An overload relay must trip sooner when one motor phase is lost. Two slides sense this: the upper follows the hottest bimetal strip, and the lower is held back by the coldest. This lever combines their movements and pushes the trip mechanism.

Datum: the axis of the upper slide's pin.
- Both pins are 1.3 mm in diameter. The lower one is 5 mm below the upper and stays at that height.
- The slides move right by up to 5.5 mm. The upper can run 3.5 mm ahead of the lower.
- The lever pushes an upright metal strip 5 mm above the datum. With the relay cold and set to 3.5 A, the strip's face is 3.8 mm to the right. It pushes back with about 1.5 N.
- Front to back there is 2.5 mm between the slides and the cover's ribs.

The heated strips stand 3.1 mm behind the lever, up to 190 K hotter than cabinet air of 60 °C. We build 200,000 relays a year, with one lever in each.

I put the nose as far above the upper pin as the lower pin is below it, 5 mm each. While the lever leans little, the nose moves twice the upper slide's travel less the lower's. If both move 2 mm, it moves 2 mm. If the lower is held, the lever leans 22° and the nose moves 3.8 mm, so a lost phase trips the relay early.

- **Lower slot:** when the upper slide leads by 3.5 mm, the pins are √(5² + 3.5²) = 6.1 mm apart. The slot lets the lower pin go to 6.3 mm.
- **Nose:** a 1.6 mm radius keeps a smooth contact on the strip as the lever leans. Its flank is 2.4 mm right of the pivot, which leaves 1.4 mm of free travel at 3.5 A.
- **Body:** 2 mm thick in the 2.5 mm space, so it swings freely. It is 3.3 mm wide round the pins, with 0.95 mm beside each 1.4 mm opening.

It is moulded in PPS-GF40 because it works close to the hot strips, which reach 250 °C; PPS melts at about 280 °C. Everything is drawn in one direction, so a plain two-part mould makes it.

The part in build123d (millimetres):

```python
"""Differential lever."""

from math import atan2, degrees, hypot
from build123d import *

SEAM = 9.2
DRIVER_Z = 57.5
FOLLOWER_Z = 52.5
SLIDE_Y = (11.6, 14.2)
DIFF_NOSE = (0.8, 5)
NOSE_R = 1.6


def poly(*corners):
    """A closed outline; a third number is that corner's radius."""
    with BuildSketch() as sketch:
        with BuildLine():
            Polyline([c[:2] for c in corners], close=True)
        make_face()
        for u, v, radius in (c for c in corners if len(c) == 3 and c[2]):
            fillet(sketch.vertices().sort_by_distance((u, v))[0], radius)
    return sketch.face()


def disc(u, v, diameter):
    with BuildSketch() as sketch:
        with Locations((u, v)):
            Circle(diameter / 2)
    return sketch.face()


def arm(a, b, width):
    """A bar with round ends between two centres."""
    du, dv = b[0] - a[0], b[1] - a[1]
    with BuildSketch() as sketch:
        with Locations((a[0] + du / 2, a[1] + dv / 2)):
            SlotCenterToCenter(hypot(du, dv), width, rotation=degrees(atan2(dv, du)))
    return sketch.face()


def pad(axis, start, end, outline, taper=0, within=None, mode=Mode.ADD):
    """Extrudes an outline, given in the other two axes; taper narrows it toward its end."""
    plane = {"x": Plane.YZ.offset(start), "y": Plane.XZ.offset(-start), "z": Plane.XY.offset(start)}[axis]
    way = Vector(*[(end - start) * (axis == name) for name in "xyz"])
    with BuildPart(mode=Mode.PRIVATE) as feature:
        with BuildSketch(plane):
            add(outline)
        extrude(amount=way.length, dir=way.normalized())
        if taper:
            walls = [f for f in feature.faces() if abs(f.normal_at().dot(way)) < 1e-6]
            draft(walls, Plane(plane.origin, z_dir=way), taper)
        if within:
            add(within, mode=Mode.INTERSECT)
    if mode != Mode.PRIVATE:
        add(feature.part, mode=mode)
    return feature.part


def cut(axis, start, end, outline, taper=0, within=None):
    pad(axis, start, end, outline, taper, within, Mode.SUBTRACT)


y0, y1, drop, (x, z) = SEAM + 0.2, SLIDE_Y[0] - 0.2, FOLLOWER_Z - DRIVER_Z, DIFF_NOSE
with BuildPart() as lever:
    pad("y", y0, y1, arm((0, 0), (0, drop - 1.3), 3.3))
    pad("y", y0, y1, poly((-1.5, 0), (1.2, 0), (x + 0.8, z), (x - 1.5, z)))
    pad("y", y0, y1, disc(x, z, 2 * NOSE_R))
    cut("y", y0, y1, disc(0, 0, 1.4))
    cut("y", y0, y1, arm((0, drop + 0.2), (0, drop - 1.3), 1.4))

result = lever.part
```
